Wanted: the rotor shaft of a small steering motor that drives a strain wave gear. Heights run along the shaft from the lower bearing's upper face.

- Wave generator, −25 to −11: bore 14 with one flat 6 from the axis, bonded.
- Two ball bearings 15 × 28 × 7: −7 to 0 and 31 to 38. Shoulders up to 19.
- Magnet rotor, 5 to 25: bore 42, outside 49, bonded. It needs a stop at its lower end.
- Encoder magnet 6 × 3, its face at 41. The encoder above reads its field, so nothing near may disturb it.

Torque is 2.1 N m at most, speed 1,500 rpm. The pod is closed and dry. 80 pieces a year.

Strength settles nothing here: 2.1 N m on a 14 mm shaft makes about 4 MPa. The encoder settles the material. A magnetic steel would draw off the field of its magnet, so I turn the shaft from austenitic 303.

It is 66 mm long. Both bearing seats are ground to 15.01 for a light press fit, against shoulders of 19. Between them a drum of 41.94 carries the magnet rotor on a thin film of adhesive, and a collar, 45 across and 2 thick, stops the rotor at the right height.

The lower end is 13.96 across with one milled flat, so the wave generator can't slip round even if its bond fails. The upper end has a pocket, 6.1 across and 3 deep, for the magnet.

CAD program (CadQuery, mm):

```python
"""Steering shaft. The lower bearing's upper face, the brief's zero, lies at z = 153 here; up is the same."""

import cadquery as cq

PILOT_PLAY = 0.06
BOND_PLAY = 0.04
LEAD_IN = 0.5
SHAFT_GRIP = 0.02
BALL_D = 15
BALL_SHOULDER = 19
BALL_SEAT = BALL_D + SHAFT_GRIP / 2
MAGNET_D = 6
MAGNET_H = 3
SPIGOT_H = 3
WAVE_BORE = 14
WAVE_Z = 128
SPLINE_TOP = 143
CAN_FLOOR = 153
CAN_TOP = 187
POD_ROTOR_BORE = 42
POD_STATOR_L = 30
POD_ROTOR_L = 20
SHIELD_T = 8

SHIELD_TOP = CAN_TOP + SHIELD_T
POD_ROTOR_Z, SHIELD_Z = CAN_FLOOR + (POD_STATOR_L - POD_ROTOR_L) / 2, CAN_TOP - SPIGOT_H


def make_steering_shaft():
    drum, end, top = POD_ROTOR_BORE - PILOT_PLAY, POD_ROTOR_Z + POD_ROTOR_L, SHIELD_TOP - 1
    wave = WAVE_BORE - BOND_PLAY

    # Diameter and height of each corner
    profile = [
        (0, WAVE_Z),
        (wave - 2 * LEAD_IN, WAVE_Z),
        (wave, WAVE_Z + LEAD_IN),
        (wave, SPLINE_TOP - 1),
        (BALL_SEAT, SPLINE_TOP - 1),
        (BALL_SEAT, CAN_FLOOR),
        (BALL_SHOULDER, CAN_FLOOR),
        (BALL_SHOULDER, POD_ROTOR_Z - 2),
        (POD_ROTOR_BORE + 3, POD_ROTOR_Z - 2),
        (POD_ROTOR_BORE + 3, POD_ROTOR_Z),
        (drum, POD_ROTOR_Z),
        (drum, end - LEAD_IN),
        (drum - 2 * LEAD_IN, end),
        (BALL_SHOULDER, end),
        (BALL_SHOULDER, SHIELD_Z),
        (BALL_SEAT, SHIELD_Z),
        (BALL_SEAT, top - LEAD_IN),
        (BALL_SEAT - 2 * LEAD_IN, top),
        (MAGNET_D + 0.1, top),
        (MAGNET_D + 0.1, top - MAGNET_H),
        (0, top - MAGNET_H),
    ]

    # austenitic steel, which leaves the field of the encoder's magnet alone
    shaft = (
        cq.Workplane("XZ")
        .polyline([(d / 2, z) for d, z in profile])
        .close()
        .revolve(360, (0, 0, 0), (0, 1, 0))
    )

    flat_x = WAVE_BORE / 2 - 1 - BOND_PLAY
    flat = cq.Workplane("XY", origin=(flat_x, 0, WAVE_Z)).box(
        WAVE_BORE - flat_x, 12, SPLINE_TOP - 1 - WAVE_Z, centered=(False, True, False)
    )
    return shaft.cut(flat)


result = make_steering_shaft()
```
